Four insulated cores, each 1.8 mm thick and standing in a row, pass through a slot in a motor's aluminium housing, under a plastic hood. The part wanted seals the hood to the housing and keeps the cores off the slot's edges.

Datum: centre of the slot on the housing's flat top; x across, y to the rear.

- Slot 10.5 x 5.6 mm with round ends, long side across, through a wall that is round inside: 5 mm thick in the middle, 5.4 mm at the slot's ends; nothing may stand out below it
- Hood foot 30 x 23 mm, centred at y = -2.4
- Housing's top flat for 27.5 mm across, between two cooling grooves; it ends at y = 7.1, where the motor's rear shield carries on level
- The hood's rear wall stands on that shield; a 1.4 mm rib across the hood at y = 4.6 presses the gasket ahead of the joint
- Gap between hood and housing: 0.8 mm, fixed by two steel sleeves 4.5 mm across at x = ±11.3, y = -2.4
- Hosed from outside (IP65), about 95 °C, some oil
- 10,000 a year

Sealing and edge protection can be one piece if the gasket has a neck. A flat die-cut sheet would need a separate bush in the slot, so I compression mould this part in nitrile, which stands oil and the temperature.

The plate is 1 mm thick and is squeezed 20% in the 0.8 mm gap. It covers the hood's whole foot, and two 4.6 mm holes let the steel sleeves through. At the sides it seals on the flat between the grooves, and at the rear under the hood's rib, since water can come up through the joint behind it.

The neck fills the slot and is 5 mm long, so it ends flush with the inside of the wall in the middle and 0.4 mm short of it at the slot's ends. Its own wall is 1 mm, which holds the cores clear of the bare edge there and leaves an opening of 8.5 x 3.6 mm. Four cores in a row need at least 7.2 mm, so they pass without being pinched. The upper rim is rounded by 0.5 mm, because the cores bend over it.

CAD program (build123d, mm):

```python
"""Hood gasket. Its neck lines the housing's slot, so that the cores touch no metal edge.

The origin is the centre of the hood's foot, on the housing's top; the slot's centre lies at y = 2.4.
"""

from build123d import *

FRAME = 80
HALF = FRAME / 2
REAR_REGISTER = 70
LEAD_SLOT, NECK_WALL = (10.5, 5.6), 1  # under the hood, lined by the gasket's neck
GASKET_T = 1
LIMITER_D = 4.5
GASKET_HOLE = LIMITER_D + 0.1
HOOD_W = 30
HOOD_L = 23
HOOD_Y = 81.5
HOOD_SCREW_X = 11.3
SHEET = 0.5
SHEETS = 92
STACK_Z = 29
STACK = SHEET * SHEETS
STACK_MID = STACK_Z + STACK / 2
INNER_END, OUTER_END, COIL_END, BARREL_END = (STACK / 2 + beyond for beyond in (4.4, 6.5, 5.85, 1.55))
LINK_T = 1.2
LINK_Z = STACK_MID + OUTER_END
TERMINAL_D = 2.4
LEAD_Z = LINK_Z + LINK_T + TERMINAL_D / 2  # the slot's centre, measured like HOOD_Y from the motor's mounting face

with BuildPart() as gasket:
    with BuildSketch():
        RectangleRounded(HOOD_W + 0.2, HOOD_L, 0.7)
        with GridLocations(2 * HOOD_SCREW_X, 0, 2, 1):
            Circle(GASKET_HOLE / 2, mode=Mode.SUBTRACT)
    extrude(amount=GASKET_T)
    with BuildSketch(Plane((0, LEAD_Z - HOOD_Y, 0))):
        SlotOverall(*LEAD_SLOT)
    extrude(amount=REAR_REGISTER / 2 - HALF)
    with BuildSketch(Plane((0, LEAD_Z - HOOD_Y, 0))):
        SlotOverall(*(size - 2 * NECK_WALL for size in LEAD_SLOT))
    extrude(amount=HALF, both=True, mode=Mode.SUBTRACT)
    fillet(min(gasket.faces().sort_by(Axis.Z)[-1].inner_wires(), key=lambda wire: abs(wire.center().X)).edges(), NECK_WALL / 2)

result = gasket.part
```
